A treatment coil hangs on a robot by its round plastic handle. This part is the fixed half of the clamp. Positions are measured along the handle from the part's coil-side end.

- The handle is 32 mm in diameter and offers 122 mm of length.
- An aluminium post, 38 mm in diameter with a blind 24 mm bore in its end, meets the part squarely from below at 72 mm and carries it permanently.
- Three loose caps close the clamp at 20, 60 and 100 mm. Each has two M3 screws, 40 mm apart across the handle.
- A 4 mm pin at 20 mm enters a hole in the handle's underside, so that a changed coil returns to the same place and angle.
- Load: 40 N at the coil's centre, 184 mm from the post's axis.
- 100 a year.

The plastic handle should be gripped over a long seat, so the saddle is 120 mm long. It is a half shell with a 32 mm bore and an 8 mm wall, milled from 6061, which also suits the weld to the post.

It stops 0.5 mm below the handle's middle. The caps can then pull down on the handle before metal meets metal. If the coil is pulled away from the saddle, 40 N acts 212 mm from the farthest cap and loads the nearest one with 40 × 212 / 80 = 106 N, easy for two M3 threads cut straight into the wall.

Underneath, a round seat of 38.2 mm takes the post's end and centres it for welding. It leaves 3 mm of metal below the bore. This metal covers the post's own 24 mm bore, and air trapped there would blow out through the weld as it closes. A 3 mm vent hole through the metal, at 72 mm on the lowest line of the saddle's bore, lets the air out. The pin's hole is drilled from inside the bore and reamed to 3.98 mm for a press fit, 4 mm deep, clear of the post's seat.

The model, in CadQuery:

```python
"""Clamp saddle. X = 0 is the coil's centre: the coil-side end lies at X = -112, and the handle runs from there toward -X, with its axis at Z = 196."""

import cadquery as cq

FINE_PRESS = 0.01
DOWEL_SEAT = 4
CRANK_L = 184
POST_R = 19
VENT_D = 3
HANDLE_Z = 196
GRIP_R = 16
CLAMP_R = 24
CLAMP_FROM = 112
CLAMP_L = 120
CLAMP_GAP = 1
CLAMP_BOLT = 20
KEY_AT = 132
KEY_D = 4


def drilled(d, depth):
    """A blind hole below Z = 0, with the drill's point."""
    return (
        cq.Workplane("XZ")
        .polyline([(0, 0), (d / 2, 0), (d / 2, -depth), (0, -depth - 0.3 * d)])
        .close()
        .revolve(360, (0, 0, 0), (0, 1, 0))
    )


clamp_mid = -CLAMP_FROM - CLAMP_L / 2

saddle = (
    cq.Workplane("YZ", origin=(-CLAMP_FROM, 0, HANDLE_Z))
    .circle(CLAMP_R)
    .circle(GRIP_R)
    .extrude(-CLAMP_L)
)
upper_half = cq.Workplane("XY", origin=(clamp_mid, 0, HANDLE_Z - CLAMP_GAP / 2)).box(
    2 * CLAMP_L, 3 * CLAMP_R, 2 * CLAMP_R, centered=(True, True, False)
)
saddle = saddle.cut(upper_half)

post_seat = cq.Workplane("XY", origin=(-CRANK_L, 0, HANDLE_Z - GRIP_R - 3))
saddle = saddle.cut(post_seat.circle(POST_R + 0.1).extrude(-10))
saddle = saddle.cut(post_seat.circle(VENT_D / 2).extrude(10))  # lets air out of the post's bore during welding

clamp_bolts = (
    cq.Workplane("XY", origin=(clamp_mid, 0, HANDLE_Z))
    .rarray(CLAMP_L / 3, 2 * CLAMP_BOLT, 3, 2)
    .circle(1.5)
    .extrude(-CLAMP_R)
)
saddle = saddle.cut(clamp_bolts)

# its pin sets the coil's roll and reach
key = drilled(KEY_D - 2 * FINE_PRESS, DOWEL_SEAT + 1)
saddle = saddle.cut(key.translate((-KEY_AT, 0, HANDLE_Z - GRIP_R + 1)))

result = saddle
```
